This part carries the shoulder motor of a robot, lets its belt be tensioned, and leads its heat away.

Datum: the motor's axis; x points away from the driven pulley. The 750 W motor has an 80 mm square face, a 70 mm pilot and four M6 screws on a 90 mm circle at 45 degrees. It stands shaft down, with a pulley up to 67 mm across that must pass through.

The part rests on two solid aluminium rails, each 77 × 12 mm, along x at y ±46. M5 screws go down through them at x ±33, tightened to about 6 kN. Hardened washers, 10 × 2 mm, are available. A fixed jack screw pushes at x −42, y 0, to tension the belt, and the motor needs ±2 mm of travel. It works near its rated torque, and the rails are its way to the heat sink. 300 a year.

Heat decides the material: a 10 mm plate of 6061, milled flat and left bare, so that heat paste can join it to motor and rails. Steel would conduct far worse.

The outline is 84 × 104 mm. The 104 mm, across the rails, cover their full width, and the straight edge at x −42 takes the jack screw. The hole is 70.2 mm, which seats the pilot and lets the pulley through. The motor's M6 threads use the full 10 mm.

Four slots, 5.5 mm wide with 4 mm of travel, let the plate slide along the rails. A bare M5 head over such a slot rests on about 14 mm², and 6 kN would press it with some 420 MPa, beyond the alloy's yield. The 10 mm washers more than double the area, to about 33 mm², and bring it to about 180. They lie on ledges 2 mm deep, 12 mm wide, beside the motor, so their tops are flush with the plate.

The model, in CadQuery:

```python
"""Shoulder motor plate."""

import math
import cadquery as cq


def circle_of(d, count, start=0, at=(0, 0)):
    """Evenly spaced points on a bolt circle."""
    angles = [math.radians(start + 360 * k / count) for k in range(count)]
    return [(at[0] + d / 2 * math.cos(a), at[1] + d / 2 * math.sin(a)) for a in angles]


def rows_of(xs, y):
    """Points at each x, on both sides of the middle plane."""
    return [(x, side * y) for x in xs for side in (-1, 1)]


CLEAR = {3: 3.4, 4: 4.5, 5: 5.5, 6: 6.6}
MOTOR_750 = dict(square=80, pilot=70, bolts=circle_of(90, 4, 45), screw=6)
HEAT_PLATE = 10
SLOT_TRAVEL = 4
PILOT_PLAY = 0.2
RAIL_HOLES = (-33, 33)
SLOT_WASHER = dict(t=2)  # hardened; it bridges a slot in the aluminium, on a ledge as deep as it is thick
SHOULDER_PLATE = dict(motor=MOTOR_750, t=HEAT_PLATE, size=(84, 104), slots=rows_of(RAIL_HOLES, 46), screw=5)


def motor_plate(plate):
    """About the motor's axis. A jack screw pushes on the edge that faces the driven pulley."""
    motor = plate["motor"]
    width = CLEAR[plate["screw"]]
    return (
        cq.Workplane("XY")
        .box(*plate["size"], plate["t"], centered=(True, True, False))
        .edges("|Z")
        .fillet(4)
        .cut(cq.Workplane("XY").circle((motor["pilot"] + PILOT_PLAY) / 2).extrude(plate["t"]))
        .cut(cq.Workplane("XY").pushPoints(plate["slots"]).slot2D(SLOT_TRAVEL + width, width).extrude(plate["t"]))
        .cut(cq.Workplane("XY").pushPoints(motor["bolts"]).circle(motor["screw"] / 2).extrude(plate["t"]))
    )


plate = SHOULDER_PLATE
length, square = plate["size"][1], plate["motor"]["square"]

ledges = (
    cq.Workplane("XY", origin=(0, 0, plate["t"] - SLOT_WASHER["t"]))
    .pushPoints(rows_of((0,), (length + square) / 4))
    .rect(plate["size"][0], (length - square) / 2)
    .extrude(SLOT_WASHER["t"])
)

result = motor_plate(plate).cut(ledges)
```
